A posable joint in a toy's trunk holds by friction: an M4 screw and lock nut squeeze an outer channel, two nylon washers and an inner channel together.

- The inner channel is 27.4 mm wide outside, with 1.5 mm walls of soft aluminium sheet and 4.2 mm holes. Squeezed alone, its walls would bow inward.
- This part goes round the screw between those walls and takes the squeeze.
- A builder's hand driver gives about 1 N m, so allow 1,250 N of clamping.
- It must slip in by hand between the walls.
- The channel's web leaves 13 mm of radius round the screw.
- 3,000 a year, dry indoor use.

The part is a strut with a hole, so I saw it from tube. The walls are 27.4 − 3 = 24.4 mm apart inside. At 24.2 mm long it slips in with 0.1 mm at each end, and the screw closes that gap before the joint grips.

A tube of 7 mm outside and 5 mm bore passes the M4 screw freely and overlaps the 4.2 mm holes all round. Its section is 18.8 mm², so 1,250 N makes 66 MPa, far below the yield of 6061-T6. Tumbling clears the saw burr, which would otherwise hold the ends off the walls. It is hidden and dry, so it stays bare.

The part in CadQuery (millimetres):

```python
"""Middle sleeve."""

import cadquery as cq

SHEET = 1.5
WASHER = 0.8
PLAY = 0.1  # between the layers of a pivot
SLEEVE_D, SLEEVE_WALL = 7, 1
TRUNK_NEST = 2 * (SHEET + WASHER)
TRUNK_ROOT = (32, 19.5, 27.2, 6, 0)
TRUNK_MIDDLE = (TRUNK_ROOT[0] - TRUNK_NEST, 15, 11, 28, 13)


def sleeve_length(segment):
    return segment[0] - 2 * (SHEET + PLAY)


outside = SLEEVE_D
bore = SLEEVE_D - 2 * SLEEVE_WALL
length = sleeve_length(TRUNK_MIDDLE)

result = cq.Workplane("XY").circle(outside / 2).circle(bore / 2).extrude(length)
```
